The feedback lead of a servo motor ends in a nine-way plug with crimped contacts. A two-part backshell joins lead and plug; this is the half with the screw heads. Stations run from the cable's end toward the plug, and heights from the joint, which lies on the lead's axis.

- Lead: 5 mm round jacket. Pull on it must not reach the contacts.
- Plug: 13.6 mm square, starting at 14.5. A rim 1.2 long stands out 0.7 mm on its two sides.
- Other half: pilot holes for two 2.2 x 8 tapping screws, heads 4.2 across and 1.8 high, at station 4.2 and 6 mm either side. Its side walls have notches from 6.9 to 15.6, 1.05 deep, to locate this half.
- Cores spread from the jacket to the plug between the two.
- Used in a dry place; 20,000 a year.

A tough half-shell in this quantity suits injection-moulded PA6, parted at the joint.

The pull goes from jacket to shell to plug. At the cable's end the shell is thick, with a groove of 2.25 mm radius. Closed on a 5 mm jacket, the two halves bite it by 0.5 mm on the diameter. The screws sit right beside this grip, where the closing force is needed. Their heads sink 1.9 mm into pockets and lie flush.

At the other end a groove 1.5 mm wide at the joint takes the plug's 1.2 mm rim, which holds the plug both ways. Between them is an open room for the cores. The groove's 1° draft narrows it to 1.26 mm at the rim's top, 6.8 mm up. A groove that starts at 1.4 mm would come down to 1.16 mm there, and pinch the rim by 0.04 mm. The other half holds the same rim, so its designer is asked for a groove of 1.5 mm at the joint too.

The outside follows the contents: 5.4 mm high over the lead, then a ramp to 8.9 mm over the plug. A 1 mm tongue on each side drops into the other half's notches and keeps the joint from sliding along the lead; across it, the screws do. Both end walls lean 3° so that the mould's steel can shut cleanly in their openings.

The part in build123d (millimetres):

```python
"""Upper shell."""

from functools import cache
from build123d import *

CHAMFER = 0.5
SHUT_OFF = 3  # lean of a moulded wall with a window, through which the core shuts on the cavity
CLAMP_BITE = 0.5
FEEDBACK_D = 5
FEEDBACK_PLUG_W = 13.6
PLUG_RIM_T = 1.2
SHELL_L, SHELL_W, SHELL_LOW, SHELL_HIGH, SHELL_STEPS, SHELL_BLEND, SHELL_WALL = 19.2, 18.2, 5.4, 8.9, (7.6, 13), 3, 1.4
SHELL_SCREW, SHELL_SEAT, SHELL_WINDOW, SHELL_TONGUE, PLUG_IN_SHELL = (4.2, 6), 3.5, (11, 5.6), (7, 15.5, 1), 14.5
UP = (Align.CENTER, Align.CENTER, Align.MIN)


def window_block(length, width, height):
    """A drafted block for a moulding with windows in its two ends, which lie along x and lean further than the sides."""
    with BuildPart() as block:
        with BuildSketch():
            Rectangle(length + 2, width)
        extrude(amount=height, taper=1)
        with BuildSketch(Plane.XZ):
            Trapezoid(length, height, 90 - SHUT_OFF, align=(Align.CENTER, Align.MIN))
        extrude(amount=width, both=True, mode=Mode.INTERSECT)
        fillet(block.edges().group_by(Axis.Z)[1], CHAMFER)
    return block.part


def along(x):
    return Plane.YZ.offset(x)


SHELL_SCREWS = [(SHELL_SCREW[0], side * SHELL_SCREW[1]) for side in (1, -1)]


@cache
def shell_room():
    """What the core forms in either half: room for the cores, a groove for the plug's rim, the cable's grip and the rear window."""
    (low, high), w, plug = SHELL_STEPS, SHELL_WALL, FEEDBACK_PLUG_W / 2 + 0.05
    wall, stop, rim_end = SHELL_W / 2 - w, PLUG_IN_SHELL - 0.15, PLUG_IN_SHELL + PLUG_RIM_T + 0.15  # the draft takes 0.12 a side by the rim's top
    side = [(low, wall), (stop - 1, wall), (stop - 1, plug - 0.6), (stop, plug - 0.6), (stop, wall), (rim_end, wall), (rim_end, plug + 0.15), (SHELL_L + 1, plug + 0.15)]
    with BuildPart() as room:
        with BuildSketch(Plane.XY):
            Polygon(*[(x, -y) for x, y in side], *side[::-1], align=None)
        extrude(amount=plug, taper=1)
        with BuildSketch(Plane.XZ):
            Polygon((0, SHELL_LOW - w), (low + 0.4, SHELL_LOW - w), (high + 0.4, SHELL_HIGH - w), (0, SHELL_HIGH), align=None)
        extrude(amount=SHELL_W, both=True, mode=Mode.SUBTRACT)
        with BuildSketch(Plane.XY):
            with Locations((0, 0)):
                Rectangle(2 * w, SHELL_WINDOW[0])
        extrude(amount=SHELL_WINDOW[1] / 2, taper=1)
        with BuildSketch(along(0)):
            Circle((FEEDBACK_D - CLAMP_BITE) / 2)
            Rectangle(SHELL_W, SHELL_W, align=(Align.CENTER, Align.MAX), mode=Mode.SUBTRACT)
        extrude(amount=low + 1)
    return room.part


def shell_half():
    """Parted at z = 0."""
    low, high = SHELL_STEPS
    with BuildPart() as half:
        with Locations((SHELL_L / 2, 0)):
            add(window_block(SHELL_L, SHELL_W, SHELL_HIGH + 1))
        with BuildSketch(Plane.XZ):
            Polygon((-1, SHELL_LOW), (low, SHELL_LOW), (high, SHELL_HIGH), (SHELL_L + 1, SHELL_HIGH), (SHELL_L + 1, SHELL_W), (-1, SHELL_W), align=None)
            fillet(vertices().filter_by_position(Axis.X, 0, SHELL_L), SHELL_BLEND)
        extrude(amount=SHELL_W, both=True, mode=Mode.SUBTRACT)
        add(shell_room(), mode=Mode.SUBTRACT)
    return half.part


def shell_tongues(play):
    start, end, _ = SHELL_TONGUE
    with BuildSketch() as section:
        with Locations(((start + end) / 2, SHELL_W / 2 - 0.7), ((start + end) / 2, 0.7 - SHELL_W / 2)):
            Rectangle(end - start + 2 * play, 1.4 + 10 * play)
    return section.sketch


with BuildPart() as shell:
    add(shell_half())
    extrude(shell_tongues(0), amount=-SHELL_TONGUE[2], taper=SHUT_OFF)
    with Locations(*SHELL_SCREWS):
        Cone(1.2, 1.25, SHELL_SEAT, align=UP, mode=Mode.SUBTRACT)
    with Locations(*[(x, y, SHELL_SEAT) for x, y in SHELL_SCREWS]):
        Cone(2.2, 2.25, SHELL_LOW - SHELL_SEAT, align=UP, mode=Mode.SUBTRACT)

result = shell.part
```
